Please design the cover for the top of a robot arm's column. It also carries the status light. Heights are from the column's top face.

- Column: 90 mm outside, with a bore of 84 going down to -4. There, on the tops of three lugs, lies a circuit board 1.6 thick.
- In the lugs are three M2.5 threads on a 76 mm circle, at 90, 210 and 330 degrees.
- Nine lamps on the board, on the same circle, from 110 degrees in steps of 40.
- A foam gasket, 83.8 to 89.6 mm across, lies on the column's face. It is 3 thick and seals when squeezed to 2, with 50 N at most.
- A soft translucent ring spreads the light: 68.4 bore, 86.6 across at its foot, 6 high. It must cover lamps and screws, and lift out by hand.

Splashes, dust, 0 to 40 °C. Yearly need: 600.

Everything shares the 76 mm circle, so I put screws and lamp holes in the floor of one groove and let the soft ring hide them. The cap is moulded in ABS with 2 mm walls at crown and groove floor.

Three bosses reach down to -2.4 and stand on the board. They clamp it, and they set the skirt's edge at 2, so the gasket is squeezed by a third however hard the screws are turned. The bosses also centre the cap, with 0.4 mm of room in the column's bore.

The groove runs from a 70 mm hub to an 86 mm rim: with the draft of both walls, the ring is stretched at least 1.2 on the hub and squeezed at least 0.4 in the rim, and needs no glue. The screws are M2.5 countersunk. Their 5.9 mm countersinks end 0.1 mm short of the hub's foot, so the mould releases straight. Nine 4 mm holes pass the light. The crown rises 1 mm, so water runs off.

CAD program (FreeCAD, mm):

```python
"""Top cap. z = 0 is the column's top face. Its screws and the holes for the light lie under the ring."""

import FreeCAD as App
import Part
from FreeCAD import Vector

CLEAR = {2: 2.4, 2.5: 2.9, 3: 3.4, 6: 6.6}
SUNK_HEAD, SINK = 2.24, 0.15  # ISO 10642 head in diameters, and how far it lies under the face
COLUMN_D = 90
TOP_BORE_D = 84
TOP_BORE_DEPTH = 4
LUG_PCD = 76
LUG_SCREW = 2.5
GASKET_T, CAP_RIM, CAP_FLOOR, CAP_TOP, CAP_WALL = 2, 10.5, 8.5, 14.5, 2
RING_OD = 86
RING_ID = 70
LEDS = 9
BOARD_T = 1.6


def bolt_circle(pcd, count, z, start=0):
    """Places round the axis, looking up."""
    return [App.Placement(Vector(0, 0, 0), App.Rotation(Vector(0, 0, 1), start + 360 * k / count))
            * App.Placement(Vector(pcd / 2, 0, z), App.Rotation()) for k in range(count)]


def outline(profile):
    """A turned profile of (diameter, z) or (diameter, z, chamfer) as points (radius, 0, z)."""
    corners, points = [Vector(p[0] / 2, 0, p[1]) for p in profile], []
    for k, (p, here) in enumerate(zip(profile, corners)):
        sides = (corners[k - 1], corners[(k + 1) % len(corners)])
        points += [here + (side - here).normalize() * p[2] for side in sides] if len(p) > 2 else [here]
    return points


def turned_part(profile):
    points = outline(profile)
    section = Part.Face(Part.makePolygon(points + points[:1]))
    return section.revolve(Vector(0, 0, 0), Vector(0, 0, 1), 360)


def placed(shape, spots):
    return [shape.transformed(spot.toMatrix()) for spot in spots]


def lug_spots(z):
    return bolt_circle(LUG_PCD, 3, z, 90)


def led_spots(z):
    return bolt_circle(LUG_PCD, LEDS, z, 110)


board, under = BOARD_T - TOP_BORE_DEPTH, CAP_FLOOR - CAP_WALL
sink, throat = SUNK_HEAD * LUG_SCREW + 2 * SINK, CLEAR[LUG_SCREW] + 0.3

cap = turned_part([(0, CAP_TOP + 1), (RING_ID / 2, CAP_TOP + 0.8), (RING_ID - 0.4, CAP_TOP), (RING_ID - 0.1, CAP_FLOOR), (RING_OD + 0.1, CAP_FLOOR), (RING_OD + 0.2, CAP_RIM),
                   (COLUMN_D - 0.3, CAP_RIM, 0.6), (COLUMN_D, GASKET_T), (TOP_BORE_D + 0.6, GASKET_T), (TOP_BORE_D + 0.4, under), (RING_ID - 4, under),
                   (RING_ID - 4.4, CAP_TOP - CAP_WALL), (0, CAP_TOP + 1 - CAP_WALL)])
lugs = placed(Part.makeCone(3.6, 3.8, under - board), lug_spots(board))
ribs = placed(Part.makeBox(3, 2, under - GASKET_T - 0.5, Vector(-1.5, -1, 0)),
              bolt_circle(TOP_BORE_D - 1, 3, GASKET_T + 0.5, 90))
cap = cap.multiFuse(lugs + ribs).removeSplitter()

led_holes = placed(Part.makeCylinder(2, CAP_WALL), led_spots(under))
screw_hole = turned_part([(0, CAP_FLOOR), (sink, CAP_FLOOR), (throat, CAP_FLOOR - (sink - throat) / 2), (CLEAR[LUG_SCREW], board), (0, board)])
for hole in led_holes + placed(screw_hole, lug_spots(0)):
    cap = cap.cut(hole)

result = cap.removeSplitter()
Part.show(result)
```
